- Closes the back of a box column that houses the tilt drive, while leaving the drive within reach.
- Datum: the tilt axis, at the column's mid-width.
- The column is 550 wide and runs from 844 below the axis to 240 above. Its top corners are cut off by 70 × 70. The side walls are 10 thick.
- To pass through from behind: a reducer of 244 diameter, centred 290 below the axis; a limit switch that reaches 198 to one side; and screws whose heads reach 161 above, with loose washers under them that reach 164.
- A shelf inside has its top 545 below the axis. Cable clamps slide in over it.
- A hinged cover closes the area from 585 below to 170 above the axis.
- The wall also stiffens the column against the drive's torque.
- Quantity: 30 a year.

The opening should pass everything listed and no more, because the metal round it stiffens the box. It is 400 wide, which clears the limit switch by 2 mm. It runs from 163 above the axis, just over the top screw heads, to 547 below, 2 mm under the shelf's surface, so clamps slide straight in. The top screw's washer reaches 1 mm higher than the opening, so it goes in lower and is lifted into place inside the column.

This leaves 75 mm at each side, 77 at the top and 297 at the bottom. All edges of the opening lie inside the area that the cover closes. Corners of 20 mm radius avoid sharp notches in the frame.

The outline follows the column's, with its 70 mm corners, so the plate lies flush with the side walls and welds along their edges.

It is laser-cut from 10 mm S235, as thick as the walls it joins. Nothing seats precisely on it, so it needs no machining after welding.

The model, in CadQuery:

```python
"""Head back."""

import cadquery as cq

AXIS_Z = 1005  # tilt axis above the floor
SHIM_T = 1  # under the columns and the beam, changed with the screws slack until both tilt rings are in line
WALL = 10  # column and arm boxes
CORNER = 70  # cut off the tops of columns and arms
RAIL_H = 120
PAD_T = 22
COLUMN_W = 550
COLUMN_TOP = 1245
SOLE_T = 18
SOLE_Z = RAIL_H + PAD_T + SHIM_T
COLUMN_Z = SOLE_Z + SOLE_T
HATCH_W, HATCH_H, HATCH_R, HATCH_Z = 400, 710, 20, 813  # service opening


def shouldered(width, top, bottom):
    """Outline of a column or an arm about the tilt axis, with both top corners cut off."""
    return (
        cq.Workplane("XY")
        .polyline(
            [
                (-width / 2, bottom),
                (width / 2, bottom),
                (width / 2, top - CORNER),
                (width / 2 - CORNER, top),
                (-width / 2 + CORNER, top),
                (-width / 2, top - CORNER),
            ]
        )
        .close()
    )


def column_outline():
    return shouldered(COLUMN_W, COLUMN_TOP - AXIS_Z, COLUMN_Z - AXIS_Z)


hatch = (
    cq.Workplane("XY")
    .center(0, HATCH_Z - AXIS_Z)
    .rect(HATCH_W, HATCH_H)
    .extrude(WALL)
    .edges("|Z")
    .fillet(HATCH_R)
)

result = column_outline().extrude(WALL).cut(hatch)
```
